The cargo bay of a small aircraft has movable cross stops, which hold a parcel at the right place for balance. One part on each side wall must locate them. Measure backward from the front bulkhead, and downward from the wing's underside at the aircraft's centre; at the side walls the underside lies 2.3 mm higher.

- The bay is 215.5 mm long.
- Parcels are 80 to 200 mm long, in steps of 20. Those up to 180 are centred 96 mm back, between two stops; the 200 mm parcel lies against the bulkhead, with one stop behind it.
- Stops are 3 mm plywood. Their ears hang from 1 to 13 mm down and reach almost to the wall; below the ears, their body stays 6.3 mm off it.
- The stops lift out upward once the wing is off.
- The cargo pushes a stop with 150 N; count on half of it at each wall.
- Signal leads run along the wall from 23 mm down.
- 2,400 a year.

Stops that lift out upward suggest open notches, so this is a strip with a row of them, glued along the top of the wall. The parcel lengths give 13 places: seven behind the parcel and six ahead, since the bulkhead itself serves the longest one. Most are 10 mm apart.

Each notch is 3.3 mm wide and 12.3 mm deep, a loose fit for the ears. That leaves teeth 6.7 mm wide. With 75 N at mid-height, a tooth in 6 mm plywood bends at 75 x 6.15 / 45 = 10 MPa. The foremost tooth is only 2.85 mm wide, but it stands against the bulkhead.

The strip is 19 mm high, which leaves a continuous back of 6.7 mm under the notches and ends 3 mm above the leads. Its 6 mm thickness just passes the stops' bodies. Laser cutting gives all the notches in one pass, and the same piece fits both walls.

CAD program (CadQuery, mm):

```python
"""Comb. Glued along the top of each wall; its notches take the cargo stops' ears.
y runs forward from 12 behind the front bulkhead's rear face, and z up from the wing's underside at the aircraft's centre; x = 0 is the middle of the strip's thickness."""

import cadquery as cq

BOARD = 4.5
PLY = 3
THICK_PLY = 6
FRONT_BULKHEAD_Y = 12  # its rear face
REAR_BULKHEAD_Y = -208
PARCELS = range(80, 201, 20)  # the lengths that the stops take
BAY_FRONT, BAY_REAR = FRONT_BULKHEAD_Y, REAR_BULKHEAD_Y + BOARD
CARGO_Y = -84
STOP_TOP = -1
STOP_EAR = 12
COMB_HEIGHT = 19
SLOT_PLAY = 0.3


def stop_stations():
    """The front bulkhead itself is the last one ahead."""
    return [min(CARGO_Y, BAY_FRONT - length / 2) + ahead * (length + PLY) / 2 for ahead in (-1, 1) for length in PARCELS][:-1]


slots = (
    cq.Workplane("XY", origin=(0, 0, STOP_TOP))
    .pushPoints([(0, y) for y in stop_stations()])
    .rect(THICK_PLY, PLY + SLOT_PLAY)
    .extrude(-(STOP_EAR + SLOT_PLAY))
)

comb = (
    cq.Workplane("XY", origin=(0, BAY_REAR, STOP_TOP - COMB_HEIGHT))
    .box(THICK_PLY, BAY_FRONT - BAY_REAR, COMB_HEIGHT, centered=(True, False, False))
    .cut(slots)
)

result = comb
```
